Four folding tools share one pivot in a handle, and a single cross bar has to lock whichever is open. Design that bar.

Datum: the tools' pivot axis, y toward the bar.
- The tools fill 11.8 mm between two walls, each 1.2 mm thick.
- Notches in the tools and slots in the walls line up. Both are 2.2 mm wide at y = 5.6 and open outward by 4 degrees a side; the notch floor is at y = 5.2.
- A moulded plastic lever holds the bar and swings it in and out. Its plastic starts at y = 8.3 on the bar's face toward the lever's hinge, and at y = 9.2 on the other face, to clear an open tool's shoulder at y = 8.8. It has 11.4 mm of width, and its plastic may reach y = 12 above the bar.

The worst load is a tool pushed shut at its tip: 504 N on the bar, 4.4 mm from the middle of the handle. No play should be felt as the faces wear. Sweat and water get in. 400,000 are needed each year.

A wedge takes up wear where a parallel bar would rattle. The nose is 2.2 mm wide at y = 5.6 and ground 4 degrees a side, until it meets the full 2.5 mm thickness about 2.1 mm up. It stops 0.4 mm above the notch floor, so it always seats on its flanks.

The bar is 13.8 mm long, and its ends sit in the wall slots. The walls therefore take the load, not the plastic lever. With 504 N near one end, bending reaches about 385 MPa in the 2.4 mm deep end section. Stainless 420 at 48 HRC carries that and resists wear on the flanks.

In the middle a dovetail rises to y = 10.2 and widens from 6.6 to 7.9 mm at its rounded corners. The lever is moulded round it and can't pull off.

It is a flat part, so it is blanked and hardened; only the two nose faces are ground, which sets the fit.

CAD program (FreeCAD, mm):

```python
"""Lock bar."""

from math import radians, tan
import FreeCAD as App
import Part
from FreeCAD import Vector

LINER_T = 1.2
WASHER_T = 0.5
OUTER_T, INNER_T = 2, 2.5  # long tools beside the liner, short tools in the middle
BOW_H = 0.8
GAP = 2 * OUTER_T + 2 * INNER_T + 4 * WASHER_T + BOW_H  # between the liner's walls
LEVER_Y = 8
BAR_T, BAR_Y, BAR_TOP = 2.5, 5.6, 10.2
BAR_NOSE = 2.2
BAR_TAPER = 4


def bar_blank():
    """Its ends ride in the liner's slots, and its dovetail keys it into the lever."""
    end = GAP / 2 + LINER_T - 0.2
    side = [(end, BAR_Y), (end, LEVER_Y), (3.3, LEVER_Y), (4.2, BAR_TOP)]
    outline = side + [(-x, y) for x, y in side[::-1]]
    points = [Vector(x, y, -BAR_T / 2) for x, y in outline]
    face = Part.Face(Part.makePolygon(points + points[:1]))
    blank = face.extrude(Vector(0, 0, BAR_T))
    corners = [
        e for e in blank.Edges
        if abs(e.tangentAt(e.FirstParameter).z) > 0.99 and e.CenterOfMass.y > BAR_TOP - 0.01
    ]
    return blank.makeFillet(0.5, corners)


def bevel(way, width):
    """What the wheel takes off: above the bar (way 1) or below it (way -1), sloping away from the nose."""
    z, rise = way * BAR_NOSE / 2, way * width * tan(radians(BAR_TAPER))
    points = [
        Vector(-GAP, BAR_Y - 1, z),
        Vector(-GAP, BAR_Y, z),
        Vector(-GAP, BAR_Y + width, z + rise),
        Vector(-GAP, BAR_Y + width, z + rise + way),
        Vector(-GAP, BAR_Y - 1, z + rise + way),
    ]
    face = Part.Face(Part.makePolygon(points + points[:1]))
    return face.extrude(Vector(2 * GAP, 0, 0))


result = bar_blank().cut(bevel(1, 5)).cut(bevel(-1, 5))
Part.show(result)
```
